Datum: the face that lies on the tube, z up into the cover, origin on the axis.

- Job: close the top of a magnet gripper's air cylinder, feed it air and stop the rising piston.
- On the tube: an O-ring, 34.5 x 1.5 mm, and a steel disc, 33.92 mm across, standing 2 mm proud. Air must reach the disc's 21 mm bore.
- Stop pad: 21 mm across, 2 thick, with a 22 mm bead over its upper 1.1 mm; working face at z = 3; takes 483 N.
- Pins, 3 mm: two dowels at (±16, 16) stand 3.5 mm into the tube; a 35 mm guide pin at (-6.57, 3.06) ends at z = -24.5.
- Four M5 socket screws on a 40 mm square, heads sunk.
- Front: R1/8 fitting at x = 8.7, z = 7. Other flanks, 26 mm out: M5 pairs, 16 mm apart, z = 7.
- Air 0.6 MPa, proof 0.9; an 804 mm² piston moves at 0.6 m/s. Height up to 20 mm. 3,000 a year.

The side toward the tube is a set of round steps, so I turn the cover from 6061-T6 bar, then mill flanks and holes and anodise. The bar leaves the square's corners round.

The steps follow the neighbours. The first, 38 mm wide and 1.2 deep, squeezes the O-ring by a fifth. The next, 34.3 mm and 2.1 deep, clears the disc by 0.1 mm, so the cover lands on the tube and not on the disc. A gallery, 30.5 mm across and 3 deep, leaves 1 mm over the disc for air to reach its bore. The stop pad's recess is undercut to 22 mm and holds the bead.

Air enters through a 2 mm orifice, which limits the piston's speed, and drops through a 3 mm riser into the gallery.

The height is 14 mm. Counterbores 6 mm deep sink the 5 mm screw heads and leave 8 mm under them. The guide pin is pressed 5.5 mm into the recess's roof.

CAD program (CadQuery, mm):

```python
"""Head cover. Origin in the face that lies on the tube."""

import cadquery as cq
from math import cos, radians, sin, sqrt, tan

EDGE = 0.3
DRILL_POINT = 118
M5 = 5
M5_DRILL = 4.2
M5_CLEAR = 5.5
M5_MOUTH = 5.7
PIN_D, PIN_DRILL, PIN_REAM, PIN_CHIP_ROOM = 3, 2.8, 2.98, 0.5
DOWEL_SEAT_L = 4.5
DOWEL_AT = 16
HEAD_DOWELS = [(DOWEL_AT, DOWEL_AT), (-DOWEL_AT, DOWEL_AT)]  # centre and clock the head cover, one way round only
GUIDE_SEAT_L = 5.5
GUIDE_R = 7.25
COVER_W = 52
COVER_CORNER_D = 68.5
SCREW_SQUARE = 40
MOUNT_PITCH = 16  # M5 mounting holes, two in each of three flanks
MOUNT_SIDES = (1, 2, 3)  # right, back and left
MOUNT_THREAD_L, MOUNT_DRILL_L = 8, 9.5
PORT_D = 9.728
PORT_DRILL = 8.6
PORT_THREAD_L = 9.2  # 7.4 of full thread for the longest R1/8 end, and the tap's lead of two pitches
PORT_L = 10.6  # room under that tap
PORT_MOUTH = 10.8
PORT_OFFSET = 8.7
ORIFICE_D = 2  # limits the piston to about 600 mm/s
SEAL_STEP_D, SEAL_STEP_H = 38, 1.2  # squeezes a cover seal by a fifth
HEAD_H = 14
HEAD_PORT_Z = HEAD_H / 2
HEAD_MOUNT_Z = HEAD_H / 2
COUNTERBORE_D, COUNTERBORE_H = 9.5, 6
HEAD_ORIFICE_L = 16.5
GALLERY_D, GALLERY_H = 30.5, 3  # leads the air over the latch disc to its bore
RISER_D, RISER_L, RISER_R = 3, 8.5, 13.5  # from the orifice down to the gallery
RISER_AT = (PORT_OFFSET, -sqrt(RISER_R**2 - PORT_OFFSET**2))
LATCH_T = 3
LATCH_SEAT_H = 1  # its share in the tube, which centres it
LATCH_RECESS_D, LATCH_RECESS_H = 34.3, LATCH_T - LATCH_SEAT_H + 0.1  # the head cover clears the disc and lands on the tube
UPPER_DAMPER_D = 21
UPPER_DAMPER_H = 2
BEAD_D, BEAD_H = 22, 1.1  # keeps the upper damper in the head cover
POLE_TURN = -25  # degrees about z, from -x round to the guide pin
GUIDE_AT = (-GUIDE_R * cos(radians(POLE_TURN)), -GUIDE_R * sin(radians(POLE_TURN)))
DAMPER_ROOF = GALLERY_H + UPPER_DAMPER_H


def flank(side):
    """A cover's flank: x to the right, y up, z out of the metal. Side 0 has the port, side 1 lies to its right."""
    c, s = cos(radians(90 * side)), sin(radians(90 * side))
    return cq.Plane(origin=(COVER_W / 2 * s, -COVER_W / 2 * c, 0), xDir=(c, s, 0), normal=(s, -c, 0))


def in_flank(tool, side, *points):
    """The tool at these points of a flank."""
    return cq.Workplane(flank(side)).pushPoints(points).eachpoint(lambda loc: tool.val().moved(loc), True)


def point_l(d):
    """The length of a drill's point."""
    return d / 2 / tan(radians(DRILL_POINT / 2))


def turned(*points):
    """The half section through these (radius, height), revolved about z."""
    return cq.Workplane("XZ").polyline(points).close().revolve(360, (0, 0, 0), (0, 1, 0))


def drilled_hole(d, depth):
    """A blind hole that ends in the drill's point, from z = 0 down."""
    return turned((0, 0), (0, -depth - point_l(d)), (d / 2, -depth), (d / 2, 0))


def tapped_hole(d, thread_l, drill, drill_l, mouth, flat=False):
    """A countersunk blind thread, from z = 0 down."""
    tip = drill_l if flat else drill_l + point_l(drill)
    return turned(
        (0, 0),
        (0, -tip),
        (drill / 2, -drill_l),
        (drill / 2, -thread_l),
        (d / 2, -thread_l),
        (d / 2, (d - mouth) / 2),
        (mouth / 2, 0),
    )


def pin_seat(depth):
    """A chamfered, reamed blind hole that a pin is pressed into, from z = 0 down."""
    return tapped_hole(PIN_REAM, depth, PIN_DRILL, depth + PIN_CHIP_ROOM, PIN_D + 2 * EDGE)


def upward(hole):
    """The same hole, from z = 0 up."""
    return hole.rotate((0, 0, 0), (1, 0, 0), 180)


def cover_block(height, port_x, port_z, mount_z):
    """The square with turned corners, the port and the mounting holes."""
    port = tapped_hole(PORT_D, PORT_THREAD_L, PORT_DRILL, PORT_L, PORT_MOUTH, flat=True)
    mount = tapped_hole(M5, MOUNT_THREAD_L, M5_DRILL, MOUNT_DRILL_L, M5_MOUTH)
    block = (
        cq.Workplane("XY")
        .rect(COVER_W, COVER_W)
        .extrude(height)
        .intersect(cq.Workplane("XY").circle(COVER_CORNER_D / 2).extrude(height))
        .faces("|Z")
        .edges()
        .chamfer(EDGE)
        .cut(in_flank(port, 0, (port_x, port_z)))
    )
    for side in MOUNT_SIDES:
        block = block.cut(in_flank(mount, side, (-MOUNT_PITCH / 2, mount_z), (MOUNT_PITCH / 2, mount_z)))
    return block


block = cover_block(HEAD_H, PORT_OFFSET, HEAD_PORT_Z, HEAD_MOUNT_Z)
orifice = drilled_hole(ORIFICE_D, HEAD_ORIFICE_L)
riser = upward(drilled_hole(RISER_D, RISER_L))
dowel_seat, guide_seat = upward(pin_seat(DOWEL_SEAT_L)), upward(pin_seat(GUIDE_SEAT_L))

# Steps for the cover seal, the latch disc and the air, then the upper damper's seat
recess = turned(
    (0, 0),
    (SEAL_STEP_D / 2, 0),
    (SEAL_STEP_D / 2, SEAL_STEP_H),
    (LATCH_RECESS_D / 2, SEAL_STEP_H),
    (LATCH_RECESS_D / 2, LATCH_RECESS_H),
    (GALLERY_D / 2, LATCH_RECESS_H),
    (GALLERY_D / 2, GALLERY_H),
    (UPPER_DAMPER_D / 2 + EDGE, GALLERY_H),
    (UPPER_DAMPER_D / 2, GALLERY_H + EDGE),
    (UPPER_DAMPER_D / 2, DAMPER_ROOF - BEAD_H),
    (BEAD_D / 2, DAMPER_ROOF - BEAD_H),
    (BEAD_D / 2, DAMPER_ROOF),
    (0, DAMPER_ROOF),
)

cover = (
    block.cut(recess)
    .cut(in_flank(orifice, 0, (PORT_OFFSET, HEAD_PORT_Z)))
    .cut(riser.translate((*RISER_AT, 0)))
)
for x, y in HEAD_DOWELS:
    cover = cover.cut(dowel_seat.translate((x, y, 0)))
cover = (
    cover.cut(guide_seat.translate((*GUIDE_AT, DAMPER_ROOF)))
    .faces(">Z")
    .workplane(origin=(0, 0, HEAD_H))
    .rarray(SCREW_SQUARE, SCREW_SQUARE, 2, 2)
    .cboreHole(M5_CLEAR, COUNTERBORE_D, COUNTERBORE_H)
    .faces(">Z")
    .edges("%CIRCLE")
    .edges(cq.selectors.RadiusNthSelector(0))
    .chamfer(EDGE)
)

result = cover
```
